- One of two folding blades on a spraying drone's rotor that turns clockwise seen from above.
- Rotor radius 432 mm. The blade swings on an upright pivot 32 mm from the shaft.
- Each pair lifts 128 N at 3,650 rpm for at most 5.4 N·m, and 212 N at 4,700 rpm for at most 9 N·m.
- At the pivot: a fixed sleeve, 12 mm outside, and two friction washers, 30 mm across, with 12 mm between them.
- Screw heads on the hub come within 25 mm of the pivot's centre.
- The blade must fold by 80° for transport.
- Sun, rain, pesticide mist and grit.
- Every blade must match its partner in weight and shape.
- Quantity: 6,000 a year.

Matching blades point to a mould. I choose PPS with 40% glass: it is stiff and takes up no water, so weight and pitch stay alike in a wet season.

The chord grows to 89 mm at 144 mm radius and narrows to 38 mm at the tip. Pitch falls from 16° to 5.5°, as the outer blade meets faster air. Thickness falls to 1.8 mm at the tip, and the trailing edge is 0.8 mm so that it fills.

The eye is 38 mm across and 12 mm thick, with a 12.2 mm bore. Solid, it would sink and hold voids, so ring grooves in both faces and four flutes under the neck core it out. The walls between them must still fill. With the rear flute 0.8 mm deeper, the skin over its outer end would fall to about 0.6 mm; with the front and rear flutes starting 1.7 mm nearer the pivot, their walls to the lower ring groove would fall to 0.3 and 0.4 mm. So the rear flute is kept shallow, and every flute starts where its nearest corner is clear of the groove: each of these walls is over 1.2 mm. About 185 mm² remains in the neck. I estimate the outward pull at 6.3 kN at full speed: 34 MPa, to which bending adds. A spin test has to confirm it.

The part in CadQuery (millimetres):

```python
"""CW blade."""

from math import cos, radians, sin, sqrt, tan
import cadquery as cq

SIDES = (1, -1)
BLADE_ROWS = [(-18, 17, 34, 0, 10), (36, 17, 34, 0, 10), (54, 19, 40, 2, 8.6), (72, 21, 50, 8, 6.6), (90, 23, 63, 13, 5.7), (108, 24, 78, 16, 5.6), (126, 25, 87, 16, 5.5), (144, 25, 89, 15, 5.4),
              (252, 23, 70, 9.5, 4.1), (432, 17, 38, 5.5, 1.8)]
BLADE_STEP, BLADE_CAMBER, BLADE_CENTRE = 18, 0.04, 0.3  # each section crosses the pivot's plane at that share of its chord
AEROFOIL = [(0, 0), (0.06, 0.52), (0.15, 0.85), (0.3, 1), (0.5, 0.88), (0.75, 0.5), (1, 0)]  # share of the chord, share of the thickness
BLADE_PIVOT, BLADE_ROOT_D, BLADE_ROOT_H, BLADE_LAND, SLEEVE_D = 32, 38, 12, 0.8, 12  # the eye bears a pull of 3.8 kN in a hover and 6.3 kN at full speed
BLADE_GROOVE, BLADE_WEB, FLUTES_END, FLUTE_W = (10.7, 14.6), 4, 56, 3.4  # eye and neck are cored out
FLUTES = [(11.5, 1.15), (4, 0.4), (-3.5, -0.35), (-11, -1.9)]  # y, height of the floor; the rear one is shallow, as the blade's back slopes down over it


def polar(radius, angle):
    return radius * cos(radians(angle)), radius * sin(radians(angle))


def revolved(points):
    """(radius, z) points, revolved about z, with the seam away from the blade."""
    return cq.Workplane("XZ").polyline(points).close().revolve(360, (0, 0, 0), (0, 1, 0)).rotate((0, 0, 0), (0, 0, 1), 180)


def blade_stations():
    """At even steps from the pivot: leading edge, trailing edge and thickness."""
    stations = []
    for r in range(BLADE_ROWS[0][0], BLADE_ROWS[-1][0] + 1, BLADE_STEP):
        a, b = next((a, b) for a, b in zip(BLADE_ROWS, BLADE_ROWS[1:]) if r <= b[0])
        _, lead, chord, pitch, thick = [u + (v - u) * (r - a[0]) / (b[0] - a[0]) for u, v in zip(a, b)]
        width, drop = polar(chord, pitch)
        rise = BLADE_CENTRE * drop
        x = r - BLADE_PIVOT
        stations.append((cq.Vector(x, lead, rise), cq.Vector(x, lead - width, rise - drop), thick))
    return stations


def blade_flute(y, floor):
    """A groove under the neck; it starts in the eye's outer wall, with its nearest corners clear of the ring groove."""
    start = sqrt((BLADE_GROOVE[1] + 1.5) ** 2 - (abs(y) - FLUTE_W / 2) ** 2)
    depth = floor + BLADE_ROOT_H / 2 + 1
    top, bottom = [
        cq.Sketch().rect(FLUTES_END - start + 2 * grow, FLUTE_W + 2 * grow).vertices().fillet(1.2)
        for grow in (0, depth * tan(radians(2)))
    ]
    return (
        cq.Workplane("XY", origin=((start + FLUTES_END) / 2, y, floor))
        .placeSketch(top, bottom.moved(cq.Location(cq.Vector(0, 0, -depth))))
        .loft(ruled=True)
    )


def make_ccw_blade():
    """Its origin is the middle of the pivot; it runs along +x with its leading edge toward +y."""
    land, shares = cq.Vector(0, 0, BLADE_LAND / 2), [t for t, _ in AEROFOIL]
    sections = []
    for lead, trail, thick in blade_stations():
        chord = trail - lead
        camber = BLADE_CAMBER * (chord.Length - BLADE_ROWS[0][2])
        back, face = [
            cq.Edge.makeSpline(
                [lead + chord * t + land * side + cq.Vector(0, 0, side * (thick - BLADE_LAND) * full / 2 + 4 * t * (1 - t) * camber) for t, full in AEROFOIL],
                parameters=shares,
            )
            for side in SIDES
        ]
        sections.append(cq.Wire.assembleEdges([back, cq.Edge.makeLine(trail + land, trail - land), face, cq.Edge.makeLine(lead - land, lead + land)]))

    blade = cq.Workplane(obj=cq.Solid.makeLoft(sections))
    blade = blade.cut(cq.Workplane("YZ", origin=(2, 0, 0)).rect(200, 200).extrude(-100))

    r, h = BLADE_ROOT_D / 2, BLADE_ROOT_H / 2
    blade = blade.union(revolved([(0, -h), (r - 0.2, -h), (r, -1.3), (r, 1.3), (r - 0.2, h), (0, h)]))
    for side in SIDES:
        (inner, outer), floor = BLADE_GROOVE, side * BLADE_WEB / 2
        blade = blade.cut(revolved([(inner, side * h), (inner + 0.3, floor), (outer - 0.3, floor), (outer, side * h)]))
    for y, floor in FLUTES:
        blade = blade.cut(blade_flute(y, floor))
    return blade.cut(cq.Workplane("XY").circle(SLEEVE_D / 2 + 0.1).extrude(BLADE_ROOT_H, both=True))


result = make_ccw_blade().mirror("XZ")
```
